Users undo, lift out and refit a carousel of cuvettes by this part, often in gloves. Datum: the carousel's flat top, on its axis.

An M6 x 20 hexagon screw, 10 mm across flats with a 4 mm head, is bonded into the part and runs down through a 6.6 mm hole in the carousel. Its tip must end 16.5 mm below the datum. A nylon washer that grips the thread under the carousel keeps the screw captive, so the part lifts the carousel once it is undone. A separate cap is bonded on top. It is 38 mm across, with a recess 34 mm wide and 3 mm deep in its underside, and adds 3 mm of height.

Cuvettes stand 7.5 mm above the datum, and the nearest are about 46 mm from the axis. The closed lid is 40 mm above the datum.

Tightening takes 0.4 N m and pulls the screw with about 200 N. The loaded carousel weighs about 2 N. It gets rinsed in water. Make 3,000 a year.

This is a light handle with a metal screw doing the threaded work, so moulded ABS is enough, and the cap can be bonded to it.

The body is a hollow stem, about 23 mm across and 25 mm high, which brings fingers well above the cuvettes. With the cap it reaches 28 mm, under the lid's 40. It is cored from the top to even walls of about 2.9 mm, and the cap hides the opening.

The floor is 3.5 mm thick, which puts the 20 mm screw's tip at the 16.5 mm asked for. A hexagonal socket, 4 mm deep, takes the head, so the flats carry the torque and not the glue alone. The floor is squeezed between head and carousel: 200 N over the 32 mm² under the head's 8.9 mm washer face is 6.3 MPa.

At the top a flange, 33.8 mm across and 2.5 mm thick, locates the cap with 0.1 mm of play all round. A flat on its edge takes the mould's gate, hidden inside the cap.

CAD program (OpenSCAD, mm):

```openscad
// Knob.

$fn = 96;

KNOB_D = 23;
KNOB_H = 25;
KNOB_FLOOR = 3.5;
CAP_D = 38;
HEAD_R = 5.1;  // hexagon socket, centre to flat
HEAD_H = 4;
eps = 0.01;

// Round boss or cored hole, d across at the root and narrowing to the tip.
// The taper carries on past the root by the length over.
module peg(d, root, tip, draft = 0.6, over = 0) {
    h = abs(tip - root);
    translate([0, 0, root])
        rotate([tip > root ? 0 : 180, 0, 0])
            translate([0, 0, -over])
                cylinder(h = h + over,
                         r1 = d / 2 + over * tan(draft),
                         r2 = d / 2 - h * tan(draft));
}

module rod(d, z0, z1) {
    translate([0, 0, min(z0, z1)])
        cylinder(h = abs(z1 - z0), d = d);
}

module bore(d, z0, z1) {
    rod(d, z0 - eps, z1 + eps);
}

module block(x0, x1, y0, y1, z0, z1) {
    translate([x0, y0, z0])
        cube([x1 - x0, y1 - y0, z1 - z0]);
}

// Hexagon with a corner on +x, narrowing towards the floor.
module head() {
    translate([0, 0, KNOB_FLOOR])
        cylinder(h = HEAD_H + eps,
                 r1 = (HEAD_R - HEAD_H * tan(0.6)) / cos(30),
                 r2 = (HEAD_R + eps * tan(0.6)) / cos(30),
                 $fn = 6);
}

module shell() {
    difference() {
        union() {
            peg(KNOB_D + 0.8, KNOB_H, 0, draft = 1);
            rod(CAP_D - 4.2, KNOB_H, KNOB_H - 2.5);
        }
        block(CAP_D / 2 - 3, CAP_D, -10, 10, 0, KNOB_H + eps);  // flat for the gate
        peg(KNOB_D - 5, KNOB_H, KNOB_FLOOR, draft = 1, over = eps);
    }
}

difference() {
    union() {
        shell();
        peg(14.4, KNOB_FLOOR, KNOB_FLOOR + HEAD_H, over = eps);  // socket for the screw's hexagon head
    }
    head();
    bore(6.2, 0, KNOB_FLOOR);
}
```
